This part backs a polyurethane bumper at each end of a ball screw slide. Measure x from the bumper's struck face and z from the top of the aluminium floor, which is 10.5 thick; up to 2.5 may be milled out of it.

The bumper is 30 wide and 13 high, stands at z 2 and needs its backing at x 17. It is pressed on and must not turn. The blow is centred at about z 10: 2,700 N in a stall, 8.1 kN at the motor's peak.

A 20 mm ball screw runs above the middle, its underside at z 20.5. The carriage's housing, 66 wide, passes at z 4.5 and may come 9 past the struck face. A bearing bracket stands at x 36, and from x 32 on the floor is milled 0.5 lower for it. Its bearing retainer, 50 wide, reaches back to x 27 above z 8.5, and the retainer's screw heads to x 22 above z 11, 20 either side of the middle.

A fitter must be able to remove post and bumper with the ball screw in place. Yearly need: 1,200.

With the ball screw overhead, the fixings have to sit beside it. So the post stands on a foot, 34 x 56 x 4.5 mm, with two M5 holes 22 mm either side of the middle. They are 15 mm behind the struck face, where the housing doesn't reach their heads.

The foot is sunk 2.5 mm into the floor and its edge takes the blow. By the bracket, where the floor is lower, 2 mm of this edge is backed, less its 0.3 mm chamfer: 8,100 / (46 x 1.7) = 104 MPa at peak, which the 6063-T6 floor bears. Unscrewed, the foot lifts out of this seat, as the bumper has 5.5 mm of room below the ball screw. It then slides 15 mm away from the bracket, clear of the retainer and its screw heads, and aside.

The post is 24 x 7 mm with round ends. At peak the moment at its root is 8,100 x 7.75 = 63 N m, which on about 172 mm³ gives 365 MPa. Common structural steel would bend, so it is 42CrMo4, bought quenched and tempered and milled from flat bar. A 1 mm fillet eases the root, and the chamfered top leads the bumper on.

The model, in build123d:

```python
"""Bumper post. The bumper's struck face is x = 0, the foot's underside z = 0."""

from build123d import *

M4 = 4
M5 = 5
M6 = 6
CLEARANCE = {M4: 4.5, M5: 5.5, M6: 6.6}
MOUTH = 0.3  # chamfer of the foot's lower edge
LEAD_IN = 0.5  # chamfer of the post's top edge
BUMPER_CUSHION = 17  # from the struck face to the post
POST_W, POST_T, POST_H, POST_ROOT_R = 24, 7, 12.5, 1
POST_FOOT_L, POST_FOOT_W, POST_FOOT_T, POST_FOOT_R = 34, 56, 4.5, 5
POST_SCREW_X = 15
POST_SCREW_Y = 22
POST_X = BUMPER_CUSHION + POST_T / 2
POST_SCREWS = [(POST_SCREW_X, side * POST_SCREW_Y) for side in (-1, 1)]


def top_at(z):
    return Plane.XY.offset(z)


with BuildPart() as post:
    with BuildSketch():
        with Locations((POST_FOOT_L / 2, 0)):
            RectangleRounded(POST_FOOT_L, POST_FOOT_W, POST_FOOT_R)
    extrude(amount=POST_FOOT_T)
    chamfer(post.edges().group_by(Axis.Z)[0], MOUTH)
    with BuildSketch(top_at(POST_FOOT_T)):
        with Locations((POST_X, 0)):
            SlotOverall(POST_W, POST_T, rotation=90)
    extrude(amount=POST_H)
    fillet(post.faces().filter_by(Axis.Z).sort_by(Axis.Z)[1].inner_wires()[0].edges(), POST_ROOT_R)
    chamfer(post.edges().group_by(Axis.Z)[-1], LEAD_IN)
    with Locations(*POST_SCREWS):
        Hole(CLEARANCE[M5] / 2)

result = post.part
```
